This is the magnet body of a spring-applied motor brake. Its coil pulls a steel armature (94 mm across, 38 mm bore, 6 mm thick) over a 0.2 mm gap against 837 N of springs.

Measure from the pole face; angles run clockwise as seen on it:
- housing: 95 mm pilot bore, seat at 29 mm, three M4 x 35 screws on an 83 mm circle at 75°, 195° and 315°
- coil: 54.4 to 71.6 mm diameter, 21 mm long, potted in; two 1.4 mm leads leave at 90°, 18.5 mm deep, and must lie inside the body while it slides into the housing
- six springs, 8 mm across, on an 83 mm circle from 45° in 60° steps, 17 mm long with the armature 0.2 mm off the face
- three M4 screws on an 85 mm circle at 15°, 135° and 255°, reaching 8.8 mm in
- a 25 mm shaft turning through the middle

It works dry and warm. Yearly number: 12,000.

The flux needs solid, soft iron, so I turn the body from a sawn slug of S235, grind the pole face flat and zinc plate it.

The coil pocket is 54 to 72 mm across and 22.5 mm deep, which leaves 1.5 mm over the coil for resin. Behind it stand 6.5 mm of steel. At the pocket's inner edge that is π × 54 × 6.5 = 1,100 mm², close to the 1,156 mm² of inner pole that faces the armature, so neither chokes the other. I estimate that holding 837 N takes about 1.1 T there, well below saturation.

The 32 mm bore clears the shaft by 3.5 mm. Spring pockets are 8.5 mm wide and 16.8 mm deep, the fitted length less the gap. Only 1.25 mm of wall parts them from the coil, the thinnest place in the body.

A 4.8 mm slot, open at the pole face and the rim, lets the leads drop in with the coil and lie protected during assembly.

The part in CadQuery (millimetres):

```python
"""Brake body. A pot magnet; z = 0 is its pole face."""

import math
import cadquery as cq

LEAD_IN = 0.5
SLIP = 0.03  # off a spigot's diameter
PITCH = {2.5: 0.45, 3: 0.5, 4: 0.7, 5: 0.8}
CLEAR = {2.5: 2.7, 3: 3.2, 4: 4.5, 5: 5.5}
FRAME_AT = 19
FRAME_L = 62
BRACKET_AT = FRAME_AT + FRAME_L
BRAKE_SEAT = 57
PASSAGE_AT = 46.5
BRAKE_D, BRAKE_BORE, BRAKE_L, BRAKE_CIRCLE = 95, 32, 29, 83
BRAKE_FACE = BRACKET_AT + BRAKE_SEAT - BRAKE_L
POCKET_ID = 54
POCKET_OD = 72
POCKET_DEPTH = 22.5
BRAKE_LEAD_SLOT, BRAKE_LEAD_AT = 4.8, BRACKET_AT + PASSAGE_AT - BRAKE_FACE
SPRINGS, SPRING_ANGLE, SPACER_CIRCLE, SPACER_ANGLE, BOLT_ANGLE = 6, 45, 85, 15, 75
SPRING_FITTED = 17
SPRING_POCKET = 8.5
BRAKE_GAP = 0.2
SPACER_DEPTH = 11


def lean(length, angle):
    return length * math.tan(math.radians(angle))


def ring(bore, diameter, length):
    """A plain ring, from z = 0 up."""
    return cq.Workplane("XY").circle(diameter / 2).circle(bore / 2).extrude(length)


def drill_depth(thread, depth):
    return round(depth + 2 * PITCH[thread], 1)


def tapped(thread, depth):
    """A blind tapped hole, from z = 0 up: the thread, the tap drill's run-on and its point."""
    r, core, deep = thread / 2, (thread - PITCH[thread]) / 2, drill_depth(thread, depth)
    return (
        cq.Workplane("XZ")
        .polyline([(0, 0), (r, 0), (r, depth), (core, depth), (core, deep), (0, deep + lean(core, 20))])
        .close()
        .revolve(360, (0, 0), (0, 1))
    )


springs = (
    cq.Workplane("XY")
    .polarArray(BRAKE_CIRCLE / 2, SPRING_ANGLE, 360, SPRINGS)
    .circle(SPRING_POCKET / 2)
    .extrude(SPRING_FITTED - BRAKE_GAP)
)
bolts = (
    cq.Workplane("XY")
    .polarArray(BRAKE_CIRCLE / 2, BOLT_ANGLE, 360, 3)
    .circle(CLEAR[4] / 2)
    .extrude(BRAKE_L)
)
spacers = (
    cq.Workplane("XY")
    .polarArray(SPACER_CIRCLE / 2, SPACER_ANGLE, 360, 3)
    .eachpoint(tapped(4, SPACER_DEPTH).val())
)
# the leads go down this slot with the coil, and lie in it while the brake goes into the housing
lead_slot = (
    cq.Workplane("XZ", origin=(0, POCKET_OD / 2 - 1, 0))
    .slot2D(2 * BRAKE_LEAD_AT + BRAKE_LEAD_SLOT, BRAKE_LEAD_SLOT, 90)
    .extrude(-BRAKE_D / 2)
)

body = (
    ring(BRAKE_BORE, BRAKE_D - SLIP, BRAKE_L)
    .edges("%CIRCLE")
    .chamfer(LEAD_IN)
    .cut(ring(POCKET_ID, POCKET_OD, POCKET_DEPTH))
    .cut(springs)
    .cut(bolts)
    .cut(spacers)
    .cut(lead_slot)
)

result = body
```
